An instrument's keys and display need one wipeable skin. Positions (x right, h up) are in mm from the middle of the flat metal front panel.
- Seven snap domes, 3 N and 0.35 mm stroke, at (−116.5,−12.9), (−116.5,−26.7), (−100.5,−12.9), (−100.5,−26.7), (−82.3,−12.9), (−61.9,−26.7) and (−41.5,−26.7)
- Their actuators end 0.5 mm above the panel's face
- Each key must be felt by finger and return with its dome
- Display text 94.8 mm wide, centred at (−139.5,28.5), behind a clear 124×46 pane flush with the panel
- Screw heads, 9 mm across, at (−219.5,±49) and (−17.5,±35.75) stay free
- Panel height 132.5
- Damp cloth, 5 to 40 °C
- 400 a year

One polycarbonate film, 0.25 mm thick, covers keys and display surround without a joint between keys. It is formed over a simple tool and then trimmed, which suits 400 a year.

The keys are raised by 0.5 mm, so their undersides meet the actuators at rest. Flanks lean 30° from upright and corners are rounded, which helps the film form and release. Arrow keys measure 15.2 × 13 mm and command keys 19.6 × 13 mm at the base, with 0.8 mm webs between neighbours.

The outline is 188 × 126 mm with 2.5 mm corners, centred at x = −119. It ends 2 mm short of the screw heads on the left and 3 mm on the right.

The display opening is 96 × 24 mm, just larger than the text. The pane reaches 14 mm beyond it at each side and 11 mm above and below, a wide land for the glue. How much force the film adds to the 3 N dome has to be tested.

The model, in CadQuery:

```python
"""Face film.

x and y count from the middle of the front panel, y up.
z = 0 is the film's upper face, 0.25 mm above the panel's face.
"""

import cadquery as cq
from math import radians, tan


def grid(dx, dy, at=(0, 0)):
    return [(at[0] + i * dx / 2, at[1] + j * dy / 2) for i in (-1, 1) for j in (-1, 1)]


FILM_AT = (-119, 0)
FILM = (188, 126)
FILM_R = 2.5
FILM_T = 0.25
EMBOSS = 0.5
KEY_LEFT, KEY_TOP, KEY_ROW, ARROW_W, COMMAND_W = -124.5, -6, 13.8, 16, 20.4
KEY_WEB, KEY_R, KEY_SLOPE = 0.8, 1.5, 30
ARROWS = grid(ARROW_W, KEY_ROW, (KEY_LEFT + ARROW_W, KEY_TOP - KEY_ROW))
COMMANDS = [(KEY_LEFT + 2 * ARROW_W + (i + 0.5) * COMMAND_W, KEY_TOP - row * KEY_ROW) for i, row in enumerate((0.5, 1.5, 1.5))]
LCD_AT, LCD_VIEW, VIEW_R = (-139.5, 28.5), (96, 24), 0.8  # the text is 94.8 wide


def plate(at, size, r):
    return (
        cq.Workplane("XY", origin=(*at, -FILM_T))
        .box(*size, FILM_T, centered=(True, True, False))
        .edges("|Z")
        .fillet(r)
    )


def embossed(inset):
    """A plate of the film's size under z = 0, with the seven keys raised on it."""
    gap = KEY_WEB + 2 * inset
    body = plate(FILM_AT, FILM, FILM_R)
    for keys, width in ((ARROWS, ARROW_W), (COMMANDS, COMMAND_W)):
        outline = cq.Sketch().rect(width - gap, KEY_ROW - gap).vertices().fillet(KEY_R - inset)
        key = cq.Workplane("XY").placeSketch(outline).extrude(EMBOSS, taper=KEY_SLOPE)
        for x, y in keys:
            body = body.union(key.translate((x, y, 0)))
    return body


def under_film():
    return embossed(FILM_T * tan(radians(KEY_SLOPE / 2))).translate((0, 0, -FILM_T))


result = embossed(0).cut(under_film()).cut(plate(LCD_AT, LCD_VIEW, VIEW_R))
```
